Rocking axles and drive arms of a 300 t cart turn a few degrees on steel pins. Each pin runs in one of these; a year's carts take 240.

- Pin: 110 mm nominal, hardened and ground to 109.92 mm for running play, and screwed to the next plate, with which it shifts. As drawn, its full diameter ends 3.5 mm short of the housing's far face.
- Housing: a 45 mm steel plate, bored to 122 mm.
- The next plate stands 7.5 mm away as drawn, and somewhat nearer or farther as welded. That gap has to hold a steel shim, 146 mm across and picked from 1 to 6 mm thick to suit it, about 0.5 mm of end play, and whatever this part puts there.
- Radial load 230 kN, with slow rocking of ±4°. Thrust along the pin up to 59 kN, against the shim.
- Grease comes out of one hole in the pin, as drawn 18.5 mm inside the housing's face on the shim's side.
- Dusty floor, and greasing by hand.

Slow rocking under high pressure suits greased phosphor bronze better than a rolling bearing, whose rollers would dent the same spots. The bush is turned from tube.

Its wall is 6 mm. The outside is 0.1 mm over the housing's bore, and the bore is 0.1 mm over 110, as it closes when the bush is pressed in. The nose is tapered over 2 mm to start it straight.

A flange, 146 mm across and 4 mm thick, takes the thrust at about 9 MPa. It leaves 3 mm for a middling shim and 0.5 for play.

A groove 7 mm wide and 1.5 deep runs round the bore at the pin's grease hole, so grease gets in at any angle. The shims allow a gap of 5.5 to 10.5 mm, which puts the hole 20.5 to 15.5 mm in; the groove, from 15 to 22 mm, still meets it. Less the groove, the chamfer and the pin's short end, 37.5 mm of length bears: 230,000 / (110 × 37.5) = 56 MPa. At the widest gap the pin reaches 3 mm less far, and 34.5 mm bears: 230,000 / (110 × 34.5) = 61 MPa.

CAD program (build123d, mm):

```python
"""Pivot bush."""

from functools import cache
from build123d import *

LEAD_IN, PRESS_FIT = 1, 0.1  # chamfer at the bore's mouth; interference in the housing, for which the bore is opened as much
PIVOT_T = 45
PIN_D = 110
BUSH_D = 122
BUSH_FLANGE_D = 146
BUSH_FLANGE_T = 4
BUSH_GROOVE = (-22, -15)
BASE = (Align.CENTER, Align.CENTER, Align.MIN)


def section(points):
    """A half section (diameter, z) to revolve about Z."""
    return Face(Wire.make_polygon([(d / 2, 0, z) for d, z in points]))


def bush_outside(outside, length, flange_d):
    """From the nose up to the flange."""
    return [(outside - 1, -length), (outside + PRESS_FIT, 2 - length), (outside + PRESS_FIT, 0), (flange_d, 0)]


def flanged_bush(bore, outside, length, flange_d, flange_t):
    with BuildPart() as bush:
        revolve(section([(bore, -length), *bush_outside(outside, length, flange_d), (flange_d, flange_t),
                         (bore + 2 * LEAD_IN, flange_t), (bore, flange_t - LEAD_IN)]), axis=Axis.Z)
        with Locations((0, 0, BUSH_GROOVE[0])):
            Cylinder(GREASE_GROOVE_D / 2, BUSH_GROOVE[1] - BUSH_GROOVE[0], align=BASE, mode=Mode.SUBTRACT)
    return bush.part


PIVOT_BUSH = (PIN_D + PRESS_FIT, BUSH_D, PIVOT_T, BUSH_FLANGE_D, BUSH_FLANGE_T)
GREASE_GROOVE_D = PIN_D + 3


@cache
def make_pivot_bush():
    return flanged_bush(*PIVOT_BUSH)


result = make_pivot_bush()
```
